Cables leave the robot's turret, go round the outside of the swinging lower arm, and enter it on its pivot axis. Design the rigid duct that carries them.

Distances are out from the turret's mounting face, along the pivot.

- Turret: a 142.1 mm bore in a wall 13 thick, reached from inside. Its axis is parallel to the pivot and 334 mm from it. Round it, on a 163 mm circle, are four 9 mm screw holes, at 45° to the line from the pivot, and a 6 mm pin hole on that line, on the side away from the pivot.
- Arm: a flat ring round its cable mouth, 112 bore and 168 outside, facing you at 279. It turns with the arm.
- The arm's beam fills 94 to 269 and is 174 mm to each side of its centreline. Its hub starts at 35 and reaches 203 mm from the pivot. In a crash that centreline comes within 38° of the line from pivot to turret bore.
- Cables: a 31 mm bundle with a 5 mm wire beside it, bend radius 70.

IP54, with knocks from outside. 200 a year.

A closed, curved duct with two different ends suits a cored sand casting. A356 with 5 mm walls takes knocks and stays light.

The shape is a U: a stub on the pivot, an oval link 92 mm deep and 152 mm high outside the arm, and a return tube to the turret. The return tube decides the arm's room. At 58 mm outside, the arm touches it at asin((174 + 29) / 334) = 37.4°, just beyond the 38° needed. At the 108 mm that the tube has near the link, contact would come at 43°. So it narrows beside the arm, and the 48 mm bore still passes the cables.

At the turret a spigot, 5 mm high, centres a 184 mm collar with four M8 threads, screwed from inside. Liquid gasket on the collar's face seals that joint. The stub ends 3.5 mm short of the arm's ring. It carries a 126 mm seat for a V-ring, whose lip runs on the ring's face, so the two needn't be concentric. Collar and stub face the same way and are milled in one set-up.

The model, in FreeCAD:

```python
"""Lower bridge, the cable duct.

The pivot is the y axis, and x runs from it to the turret's bore. The turret's mounting face lies at y = -291, and out from it is toward -y.
"""

import math
import FreeCAD as App
import Part
from FreeCAD import Vector

FAR = Vector(0, 1, 0)

PITCH = 1.25
TAP_DRILL = 6.8
FIT = 0.04  # comes off every spigot that slides into its bore
LEAD = 0.5  # lead-in chamfer
POINT = 0.3  # length of a drill's point, in diameters
STOCK = 3  # machining stock on castings


def spun(points, x=0, z=0):
    """The solid of (radius, y) points about the line along y through x and z."""
    corners = [Vector(x + r, y, z) for r, y in points]
    face = Part.Face(Part.makePolygon(corners + corners[:1]))
    return face.revolve(Vector(x, 0, z), FAR, 360)


def seat(x, y, d, depth, boss):
    """Faces the end at y, and turns it down to the boss that stays."""
    r, inner, over = d / 2, boss / 2, STOCK + 1
    return spun([(0, y), (inner - LEAD, y), (inner, y - LEAD), (inner, y - depth), (r, y - depth), (r, y + over), (0, y + over)], x)


def tapped(x, y, z, size, depth):
    r, drill, full = size / 2, TAP_DRILL / 2, depth + 2.5 * PITCH
    return spun([(0, y - full - POINT * TAP_DRILL), (drill, y - full), (drill, y - depth), (r, y - depth), (r, y + 0.5), (0, y + 0.5)], x, z)


def reamed(x, y, z, d, depth):
    full = depth + 1
    return spun([(0, y - full - POINT * d), (d / 2, y - full), (d / 2, y + 0.5), (0, y + 0.5)], x, z)


V_RING_BORE, V_RING_WIDTH = 126, 10.5
SHOULDER_NEAR = 290
BRIDGE_WALL, STUB_R, STUB_BORE, SPIGOT_HIGH, BRIDGE_FLARE = 5, 66, 112, 5, 55
WAIST_FROM, WAIST_TO = 56, 110  # this far from the link's middle the return tube starts and ends its narrowing, which leaves the arm room in a crash
ARM_FACE_LOW = -560
MOUTH_HIGH = 10
STUB_GAP = 3.5

ahead, up, link = -308, -130, -682
wide, narrow, deep = 76, 75, 46
stub_end = ARM_FACE_LOW - MOUTH_HIGH - STUB_GAP
tube, waist, neck = 54, 29, 70
collar, collar_y, collar_high = 92, -SHOULDER_NEAR - 1, 26
spigot = 142
ring_pcd, ring_count, ring_size, ring_dowel = 163, 4, 8, 6  # a screw circle; its dowel stands between two screws

bridge_span = math.hypot(ahead, up)
end = collar_y + SPIGOT_HIGH + STOCK
top = collar_y - collar_high


def bridge_link(inset):
    """The oval link with its two domed ends; x runs from the joint's axis to the return tube."""
    ovals, domes = [], []
    for x, high, way in ((0, wide - inset, -1), (bridge_span, narrow - inset, 1)):
        low_end, high_end = Vector(x, link - deep + inset, 0), Vector(x, link + deep - inset, 0)
        oval = Part.Ellipse(Vector(x, link, high), high_end, Vector(x, link, 0))
        ovals.append(Part.Wire([oval.toShape()]))
        half = Part.Wire([
            oval.toShape(-math.pi / 2, 0),
            oval.toShape(0, math.pi / 2),
            Part.LineSegment(high_end, low_end).toShape(),
        ])
        domes.append(Part.Face(half).revolve(Vector(x, 0, 0), Vector(0, way, 0), 180))
    return Part.makeLoft(ovals, True, True).fuse(domes)


def bridge_outer():
    stub = spun([(0, link), (STUB_R, link), (STUB_R, stub_end + 30), (0, stub_end + 50)])
    return_tube = spun([
        (0, link), (tube, link), (tube, link + WAIST_FROM),
        (waist, link + WAIST_TO), (waist, top - BRIDGE_FLARE), (neck, top - 5), (collar - 3, top),
        (collar, top + 3), (collar, end + 30), (0, end + 55),
    ], bridge_span)
    return bridge_link(0).fuse(stub).fuse(return_tube)


def bridge_core():
    face, mouth = collar_y + STOCK, stub_end + STOCK
    stub_in, tube_in, waist_in, neck_in = (r - BRIDGE_WALL for r in (STUB_R, tube, waist, neck))
    spigot_out = spigot / 2 + STOCK
    stub = spun([
        (0, link), (stub_in, link), (stub_in, mouth - 35), (STUB_BORE / 2, mouth - 15), (STUB_BORE / 2, mouth), (STUB_R + 1, mouth),
        (STUB_R + 1, stub_end + 52), (0, stub_end + 52),
    ])
    return_tube = spun([
        (0, link), (tube_in, link), (tube_in, link + WAIST_FROM - 1), (waist_in, link + WAIST_TO - 1),
        (waist_in, top - BRIDGE_FLARE + 2), (neck_in, top - 2), (neck_in, end), (spigot_out, end), (spigot_out, face),
        (collar + 1, face), (collar + 1, end + 57), (0, end + 57),
    ], bridge_span)
    return bridge_link(BRIDGE_WALL).fuse(stub).fuse(return_tube)


def bridge_features():
    """The collar, and in the same set-up the stub's seat for its V-ring."""
    features = [seat(bridge_span, collar_y + SPIGOT_HIGH, 2 * collar + 4, SPIGOT_HIGH, spigot - FIT)]
    for k in range(ring_count):
        angle = 2 * math.pi * (k + 0.5) / ring_count
        x, z = bridge_span + ring_pcd / 2 * math.cos(angle), ring_pcd / 2 * math.sin(angle)
        features.append(tapped(x, collar_y, z, ring_size, 2 * ring_size + 3))
    features.append(reamed(bridge_span + ring_pcd / 2, collar_y, 0, ring_dowel, ring_dowel + 1))
    features.append(seat(0, stub_end, 2 * STUB_R + 4, V_RING_WIDTH - STUB_GAP, V_RING_BORE))
    return features


body = bridge_outer().cut(bridge_core())
for feature in bridge_features():
    body = body.cut(feature)

result = body
Part.show(result)
```
